- Closes a service opening in the round wall of a robot's base and keeps dust and fingers out.
- The wall is Ø560 outside and 95 mm high, between two plates that stick out or end flush.
- Measured from the wall's lower edge, the opening runs from 15 to 80 mm and spans 24°.
- The wall has two M5 threads at mid-height, 47.5 mm, each 14.5° from the opening's middle.
- No load beyond a knock from a boot. It comes off now and then for service.
- Oily, dusty floor level.
- 60 a year. The deburring tumbler takes pieces up to 300 mm.

A flat lid would touch a round wall only along a line and leave gaps at its ends, so this cover is rolled to the wall's own 280 mm radius. 2 mm DC01 is easy to roll and stiff enough once curved. It is laser-cut, rolled, drilled in a jig and powder coated.

It spans 34° and runs from 5 to 90 mm in height. That gives about 24 mm of overlap at each end and 10 mm above and below the opening, and still clears both plates by 5 mm. The two 5.5 mm holes sit midway in the end overlaps, some 12 mm from the opening's edge. Two screws are enough for a piece that carries nothing.

At about 167 mm long it goes in the tumbler, so no one has to file its edges.

CAD program (build123d, mm):

```python
"""Hand cover."""

import math
from collections import namedtuple
from build123d import *

PITCH = {4: 0.7, 5: 0.8, 6: 1, 8: 1.25, 10: 1.5, 12: 1.75, 16: 2, 20: 2.5}  # ISO 261, coarse
CLEARANCE = {4: 4.5, 5: 5.5, 6: 6.6, 8: 9, 10: 11, 12: 13.5, 16: 17.5}  # ISO 273, medium
SINK = {4: 8, 5: 10, 6: 11, 8: 14, 10: 17.5, 12: 20}  # counterbores for ISO 4762
SLOT_PLAY = 3  # the second dowel of a pair stands in a slot that is so much longer than wide
SHEET = 2
DOWN = (Align.CENTER, Align.CENTER, Align.MAX)
Holes = namedtuple("Holes", "kind size depth places extra", defaults=[None])


def polar(radius, angle):
    return radius * math.cos(math.radians(angle)), radius * math.sin(math.radians(angle))


def both(size, middle=0):
    return middle - size, middle + size


def facing(point, way, across=None):
    return Plane(point, x_dir=across, z_dir=way).location


DRUM_D = 560
DRUM_H = 95
HAND_COVER_ARC, HAND_COVER_ZS, HAND_BOLT_ANGLES = 34, (5, 90), both(14.5, 90)
HAND_THREADS = Holes("tap", 5, 11, [facing((*polar(DRUM_D / 2, angle), DRUM_H / 2), polar(1, angle)) for angle in HAND_BOLT_ANGLES])
HAND_COVER_HOLES = Holes("clear", 5, SHEET + 1, [p * Pos(0, 0, SHEET) for p in HAND_THREADS.places])


def holes(*patterns):
    """Cuts patterns of holes in the part that is being built. A blind thread is drilled two pitches deeper."""
    for h in patterns:
        if h.kind == "slot":
            with BuildSketch(*[Plane(p) for p in h.places]) as slot:
                SlotOverall(h.size + SLOT_PLAY, h.size)
            extrude(slot.sketch, amount=-h.depth, mode=Mode.SUBTRACT)
            continue
        with Locations(*h.places):
            if h.kind == "sunk":
                Cylinder(SINK[h.size] / 2, h.extra, align=DOWN, mode=Mode.SUBTRACT)
            if h.kind == "tap":
                pitch = h.extra or PITCH[h.size]
                Cylinder(tap_drill(h) / 2, h.depth + 2 * pitch, align=DOWN, mode=Mode.SUBTRACT)
            Cylinder((CLEARANCE[h.size] if h.kind in ("clear", "sunk") else h.size) / 2, h.depth, align=DOWN, mode=Mode.SUBTRACT)


def tap_drill(h):
    return round((h.size - (h.extra or PITCH[h.size])) * 20) / 20


def half_section(points):
    with BuildSketch(Plane.XZ) as section:
        Polygon(*points, align=None)
    return section.sketch


def shell(inside, outside, zs, middle, arc, mode=Mode.ADD):
    """A part of a ring about z: between two radii and two heights, and over an arc about the angle middle."""
    revolve(Rot(0, 0, middle - arc / 2) * half_section([(inside, zs[0]), (outside, zs[0]), (outside, zs[1]), (inside, zs[1])]), Axis.Z, arc, mode=mode)


with BuildPart() as cover:
    shell(DRUM_D / 2, DRUM_D / 2 + SHEET, HAND_COVER_ZS, 90, HAND_COVER_ARC)
    holes(HAND_COVER_HOLES)

result = cover.part
```
